This large cover closes the left side of a cleaning robot over its wheel and tanks. x is from the centreline, y rearward from a point 90 mm ahead of the drive axle, z from the floor.

- It is carried by four plastic blocks at (y, z) = (−137, 311), (120, 311), (259, 580) and (259, 760). Their faces lie in one upright plane: x 312 at y −168, closing in by 4 degrees rearward.
- A front skirt, outer face about x 300, ends at y −190; overlap it.
- Above that the front edge follows a line through (−205, 322), rising rearward at 52 degrees, over a flat trim band. The band's outer face is at x 300 at z 325, and leans in by 3 degrees as it rises.
- Behind y 115 the robot's squeegee swings out through the blocks' plane, up to z 140. Its end then sweeps forward outside the panel to y −44, no nearer than 317 mm to the upright axis at x 0, y 0. Stay clear of it.
- A sensor bezel needs an opening of 72 × 42 mm, corners 18 mm, at (−96, 245).
- Stay within x 335, y 340 and z 60 to 950.
- Trolleys hit it. It must be quick to replace.
- 300 a year.

A panel about 520 mm long and 865 mm high, at 300 a year, suits vacuum forming: one single-sided tool and 3 mm ABS, which gives under a trolley's knock. It is painted afterwards.

The main field follows the blocks' plane, so it closes in by 4 degrees toward the rear and bonds flat to all four. The blocks are screwed to the frame, so a damaged panel comes off as one piece, though the rear cover must come off first.

A flat sheet this big would flap, so the front, slanted and rear edges turn in with bevels: from the field, 18 degrees at the rear, 22 at the front and 23 along the slant. They stiffen the edges, lead trolleys past, and let the sheet lift off the tool. The front edge starts at y −197 and laps 7 mm over the skirt. The lower edge is at z 68 and the top at z 933. From y 2 the lower rear edge slopes up, and at z 140 it is still over 50 mm ahead of where the squeegee comes through. At full swing the squeegee's roller stands beside the panel, 13 mm outside the field. Outline and sensor opening are routed square to the field, so one set-up does both.

The model, in FreeCAD:

```python
"""Left panel."""

import FreeCAD as App
import Part
from FreeCAD import Vector
from math import cos, radians, sin, tan

SKIN = 3  # formed wall
LEAN = 3
WAIST_Z = 325
HALF = 300
DIAGONAL_FOOT = (-238, 348)
DIAGONAL_ANGLE = 52
DIAGONAL_SHOWS = 42
SKIRT_HALF = 302
PANEL_CREASE, PANEL_TAPER, PANEL_BEVEL, PANEL_FRONT = (315, -168), 4, 18, -197
PANEL_REAR = [(2, 68), (272, 412), (322, 890)]
PANEL_TOP = 933
SIDE_POD = (-96, 245)
SIDE_BEZEL = (72, 42, 18)


def outline(*corners):
    """A flat face through corners (u, v, radius)."""
    points, edges, ends = [Vector(c[0], c[1], 0) for c in corners], [], []
    for k, corner in enumerate(corners):
        p, r = points[k], corner[2]
        a, b = (points[k - 1] - p).normalize(), (points[(k + 1) % len(points)] - p).normalize()
        half = a.getAngle(b) / 2
        ends.append((p + a * (r / tan(half)), p + (a + b).normalize() * (r / sin(half) - r), p + b * (r / tan(half))))
    for k, end in enumerate(ends):
        edges.append(Part.LineSegment(ends[k - 1][-1], end[0]).toShape())
        edges.append(Part.Arc(*end).toShape())
    return Part.Face(Part.Wire(edges))


def window(u0, v0, u1, v1, r):
    return outline((u0, v0, r), (u1, v0, r), (u1, v1, r), (u0, v1, r))


def pad(w, h, r, at=(0, 0)):
    return window(at[0] - w / 2, at[1] - h / 2, at[0] + w / 2, at[1] + h / 2, r)


def prism(face, low, high, place):
    """The face, drawn on the place's XY plane and extruded from low to high along its normal."""
    solid = face.translated(Vector(0, 0, low)).extrude(Vector(0, 0, high - low))
    return solid.transformed(place.toMatrix())


def behind(solid, point, normal):
    """What lies behind the plane through the point."""
    front = Part.makeBox(4000, 4000, 1000, Vector(-2000, -2000, 0))
    place = App.Placement(point, App.Rotation(Vector(0, 0, 1), normal))
    return solid.cut(front.transformed(place.toMatrix())).Solids[0]


def side_x(z):
    """x at this height of a plane 3 outside the trim band's leaning face."""
    return HALF + SKIN - (z - WAIST_Z) * tan(radians(LEAN))


def diagonal(along, across):
    """(y, z) of a point measured up a line 42 ahead of the panel's slanted edge, and rearward square to it."""
    c, s = cos(radians(DIAGONAL_ANGLE)), sin(radians(DIAGONAL_ANGLE))
    return (DIAGONAL_FOOT[0] + along * c + across * s, DIAGONAL_FOOT[1] + along * s - across * c)


def diagonal_at(z, across, *radius):
    return (DIAGONAL_FOOT[0] + (z - DIAGONAL_FOOT[1]) / tan(radians(DIAGONAL_ANGLE)) + across / sin(radians(DIAGONAL_ANGLE)), z, *radius)


def panel_x(y, depth=0):
    return PANEL_CREASE[0] - (y - PANEL_CREASE[1]) * tan(radians(PANEL_TAPER)) - depth / cos(radians(PANEL_TAPER))


def panel_seat(y, z):
    way = Vector(cos(radians(PANEL_TAPER)), sin(radians(PANEL_TAPER)), 0)
    up = Vector(0, 0, 1)
    return App.Placement(Vector(panel_x(y), y, z), App.Rotation(up.cross(way), up, way, "ZXY"))


def panel_form(inset):
    """A flat field that tapers rearward, with a bevel along each edge but the top and bottom ones."""
    past = 1 if inset > 0 else 0
    form = Part.makeBox(330 - 262 + past, 565 + 2 * past, 910 + 2 * past, Vector(262 - past, -220 - past, 45 - past))

    def on_side(along, across, stand):
        y, z = diagonal(along, across)
        return Vector(side_x(z) + stand, y, z)

    edge = on_side(0, DIAGONAL_SHOWS, 0.6)
    facets = [(Vector(*PANEL_CREASE, 0), Vector(1, tan(radians(PANEL_TAPER)), 0)),
              (Vector(SKIRT_HALF + SKIN + 0.6, PANEL_FRONT, 0), Vector(1, -tan(radians(PANEL_BEVEL)), 0)),
              (edge, (on_side(0, DIAGONAL_SHOWS + 10, 0.6 + 10 * tan(radians(PANEL_BEVEL))) - edge).cross(on_side(100, DIAGONAL_SHOWS, 0.6) - edge))]
    field = Vector(facets[0][1]).normalize()
    for (y0, z0), (y1, z1) in zip(PANEL_REAR, PANEL_REAR[1:]):
        a, b = Vector(panel_x(y0, 5), y0, z0), Vector(panel_x(y1, 5), y1, z1)
        facets.append((a, field + (b - a).cross(field).normalize() * tan(radians(PANEL_BEVEL))))
    for point, way in facets:
        normal = Vector(way).normalize()
        form = behind(form, point - normal * inset, normal)
    return form


def panel_outline():
    knee = DIAGONAL_FOOT[1] + (PANEL_FRONT - diagonal_at(DIAGONAL_FOOT[1], DIAGONAL_SHOWS)[0]) * tan(radians(DIAGONAL_ANGLE))
    return outline((PANEL_FRONT, PANEL_REAR[0][1], 3), (*PANEL_REAR[0], 12), (*PANEL_REAR[1], 60), (*PANEL_REAR[2], 8),
                   diagonal_at(PANEL_TOP, DIAGONAL_SHOWS, 4), (PANEL_FRONT, knee, 50))


def make_left_panel():
    """A vacuum-formed cover: the form less its inside, trimmed to its outline and opened for the side pod."""
    place = panel_seat(0, 0)
    cover = panel_form(0).cut(panel_form(SKIN))
    cover = cover.common(prism(panel_outline(), -80, 5, place))
    cover = cover.cut(prism(pad(*SIDE_BEZEL, SIDE_POD), -80, 5, place))
    return cover.removeSplitter()


result = make_left_panel()
Part.show(result)
```
